Each time a car window opens fully, its two sliders run into the ends of their tracks with the motor still pulling. One of these softens the landing on each track.

- Fixed to: a steel wall 1.9 mm thick across the track's end, with a 3 mm hole. The wall leans 11.7 degrees from square to the track.
- Room, from the hole's centre: track flange 4.1 mm above; steel web 4.6 mm to one side; the slider's outer wall passes 4.7 mm away on the other. Inside radii of the bends: 2.4 mm between web and wall, 1.6 mm where the flange meets either.
- The slider's landing face covers from 4 mm below the hole's centre to 3.6 mm above, and from 2.6 mm on the web's side of it across to the slider's outer wall.
- Load: 255 N at stall, at every full opening.
- Fitted by hand from the track side, without tools or glue.
- Wet, some grease, -40 to +85 °C; 100,000 a year.

The bumper must give under load and recover thousands of times in a wet, cold door. EPDM suits that, at about 80 Shore A, compression moulded and parted along the stud. It swells in mineral oil, so the track's grease must be free of it.

The block is 8.4 wide, 7.6 high and 14 mm long, which leaves 0.3 to 0.5 mm to the metal and to the passing slider. A square upper edge beside the web would run about 0.2 mm into the bend between web and flange. Both long upper edges are therefore rounded to 2 mm, as the web lies on opposite sides in the two tracks.

255 N on 62 mm² is 4 MPa. At the tip the landing face covers only about 50 mm², which makes 5 MPa there. I expect it to shorten by about 4 mm, to be tested. At that squeeze it swells to nearly 10 mm wide and touches both sides, so the test should look for rubbing.

The back face is cut to the wall's 11.7 degrees, so the block lies along the track while its stud goes square through the hole. The stud fills the 3 mm hole, and a 4.2 mm head snaps out behind the wall. Its tapered tip leads it through. The back face's edges are rounded to 2 mm.

The part in CadQuery (millimetres):

```python
"""Bumper. x from the stop's face along the track, y up."""

import math
import cadquery as cq

BOW = 1200
SHEET = 1.9
STOP_S = -246
STOP_R = 2.4
STOP_HOLE = 3
BUMPER_W = 8.4
BUMPER_H = 7.6
BUMPER_L = 14
STUD_HEAD = 4.2
PLATE_PLAY = 0.1


def slope(run, angle):
    return abs(run) * math.tan(math.radians(angle))


def turned(*points):
    """The solid of a half section (r, z)."""
    return cq.Workplane("XZ").polyline(points).close().revolve(360, (0, 0, 0), (0, 1, 0))


lean, half, stud, grip = math.degrees(-STOP_S / BOW), BUMPER_H / 2, STOP_HOLE / 2, SHEET + PLATE_PLAY

bumper = (
    cq.Workplane("XY")
    .polyline([(-slope(half, lean), -half), (BUMPER_L, -half), (BUMPER_L, half), (slope(half, lean), half)])
    .close()
    .extrude(BUMPER_W / 2, both=True)
    .edges("not(>X or (|X and <Y))")  # the back face's edges, and the long upper ones, which clear the track's bend
    .fillet(STOP_R - 0.4)
)

plug = (
    turned(
        (0, -1),
        (stud, -1),
        (stud, grip),
        (STUD_HEAD / 2, grip),
        (STUD_HEAD / 2, grip + 0.8),
        (1, grip + 3.5),
        (0, grip + 3.5),
    )
    .rotate((0, 0, 0), (0, 1, 0), -90)
    .rotate((0, 0, 0), (0, 0, 1), -lean)
)

result = bumper.union(plug)
```
